- Joins the upper and lower skins of a drone's right wing along the leading edge, and backs them there against knocks.
- Datum: y outward along the span, x forward. Wing, as y/leading edge/trailing edge: -20/0/-207, 150/3/-196, 370/4/-178, 520/-1/-164, 630/-13/-152, 690/-31/-143. Four-digit section, 10% thick, 70% of it above the chord plane.
- The skins are 0.71 mm thick and meet on the chord plane with a 0.16 mm gap.
- Ribs stand at y 13, 115, 201.5, 360, 515 and 648. They are 2 mm thick at 13 and 201.5, the others 1.5. Their noses end 5 mm behind the leading edge.
- The skins pass about 0.1 N of shear per millimetre of span.
- Outdoors, -10 to 40 °C.
- 500 a year.

Edge to edge, two 0.7 mm skins give glue almost nothing to hold. The strip gives each skin a lap 9 mm wide. At 0.1 N per millimetre of span the bond then sees 0.1 / 9 = 0.01 MPa, so light foam is strong enough.

I mould it in foam, because its section changes along the whole span. It runs from y 6 to 656, past the first and last ribs. Its front follows the inside of the skins, 0.19 mm back for glue, and its rear is nearly flat.

At each rib a slot takes the nose with 0.1 mm on every side. The slots space the ribs and hold them upright while the skins are bonded, so the strip serves as its own jig. Ahead of the slots about 4 mm of foam stays whole, which keeps the strip in one piece.

The model, in FreeCAD:

```python
"""Nose strip right. It is drawn as the left one, with y outward, and mirrored at the end: in the result the tip lies toward -y."""

import math
import FreeCAD as App
import Part
from FreeCAD import Vector

BOND = 0.1  # glue line
FRAME_T = 2
TRAY_T = 1.5
WING = [(-20, 0, -207), (150, 3, -196), (370, 4, -178), (520, -1, -164), (630, -13, -152), (690, -31, -143), (720, -51, -136), (737, -72, -129), (746, -96, -122)]  # y, leading edge, trailing edge
THICKNESS = 0.1
UPPER_SHARE = 0.7
SKIN = 0.71
REAR_SKIN = {1: 0.7, -1: 0.68}
RIB_BOND = 0.19
EDGE = 2.5  # trailing edges are as thin as moulded foam fills
ROOT_RIB_Y, INNER_RIB_Y, SERVO_RIB_Y, MIDDLE_RIB_Y, OUTER_RIB_Y, TIP_RIB_Y = 13, 115, 201.5, 360, 515, 648
RIBS = {ROOT_RIB_Y: FRAME_T, INNER_RIB_Y: TRAY_T, SERVO_RIB_Y: FRAME_T, MIDDLE_RIB_Y: TRAY_T, OUTER_RIB_Y: TRAY_T, TIP_RIB_Y: TRAY_T}  # place and thickness
RIB_NOSE = 5
NOSE_STRIP_SPAN, NOSE_LAP = (6, 656), 9  # the skins lap on it along the leading edge


def through(rows, x):
    """A table's row at x, on curves that pass through its rows and never overshoot them."""
    k = min(max(sum(r[0] <= x for r in rows) - 1, 0), len(rows) - 2)
    rate = lambda i: [(b - a) / (rows[i + 1][0] - rows[i][0]) for a, b in zip(rows[i][1:], rows[i + 1][1:])]
    slope = lambda i: rate(0) if i == 0 else rate(i - 1) if i == len(rows) - 1 else [2 * p * q / (p + q) if p * q > 0 else 0 for p, q in zip(rate(i - 1), rate(i))]
    h = rows[k + 1][0] - rows[k][0]
    t = (x - rows[k][0]) / h
    return [(1 + 2 * t) * (1 - t) ** 2 * a + t * (1 - t) ** 2 * h * p + t * t * (3 - 2 * t) * b + t * t * (t - 1) * h * q for a, b, p, q in zip(rows[k][1:], rows[k + 1][1:], slope(k), slope(k + 1))]


def steps(a, b, count):
    return [a + (b - a) * k / count for k in range(count + 1)]


def curve(points):
    spline = Part.BSplineCurve()
    spline.interpolate(Points=points, Parameters=[float(k) for k in range(len(points))])
    return spline


def slab(x=(-999, 999), y=(-999, 999), z=(-999, 999)):
    (x0, x1), (y0, y1), (z0, z1) = sorted(x), sorted(y), sorted(z)
    return Part.makeBox(x1 - x0, y1 - y0, z1 - z0, Vector(x0, y0, z0))


def foil(u, chord, share):
    """Height of one side of a four-digit section at u of its chord."""
    return 10 * share * THICKNESS * chord * (0.2969 * math.sqrt(max(u, 0)) - 0.126 * u - 0.3516 * u ** 2 + 0.2843 * u ** 3 - 0.1036 * u ** 4) + EDGE / 2 * u


CHORD_STEPS = [(1 - math.cos(math.pi * k / 13)) / (1 + math.cos(math.pi / 13)) for k in range(13)]


def wing_height(x, y, up, inset=0.0):
    lead, trail = through(WING, y)
    height = lambda x: foil((lead - x) / (lead - trail), lead - trail, UPPER_SHARE if up > 0 else 1 - UPPER_SHARE)
    return up * (height(x) - inset * math.hypot(1, height(x + 0.5) - height(x - 0.5)))


def wing_line(y, up, inside):
    lead, trail = through(WING, y)
    lead, trail = lead - 1.25 * SKIN * inside, trail + REAR_SKIN[up] * inside
    return [Vector(x, y, up * max(up * wing_height(x, y, up, inside * (SKIN if u < 0.7 else REAR_SKIN[up])), 0.1) if u else 0) for u in CHORD_STEPS for x in [lead + u * (trail - lead)]]


def span_stations(root, tip, count):
    return [root + (tip - root) * math.sin(math.pi / 2 * k / (count + 1)) / math.sin(math.pi / 2 * count / (count + 1)) for k in range(count + 1)]


def make_nose_strip_left():
    def section(y):
        top, bottom = ([line.value(line.parameterAtDistance(s, line.FirstParameter)) - Vector(RIB_BOND, 0, 0) for s in steps(0, NOSE_LAP, 4)] for line in (curve(wing_line(y, up, True)) for up in (1, -1)))
        back = Vector(bottom[-1].x - 0.2, y, 0)
        return Part.Wire([curve(top).toShape(), Part.makeLine(top[-1], back), Part.makeLine(back, bottom[-1]), curve(bottom[::-1]).toShape()])
    strip = Part.makeLoft([section(y) for y in span_stations(*NOSE_STRIP_SPAN, 12)], True, False, False, 8)
    for y, thick in RIBS.items():
        strip = strip.cut(slab((-99, through(WING, y)[0] - RIB_NOSE + BOND), (y - thick / 2 - BOND, y + thick / 2 + BOND)))
    return strip


part = make_nose_strip_left()

result = part.mirror(Vector(0, 0, 0), Vector(0, 1, 0))
Part.show(result)
```
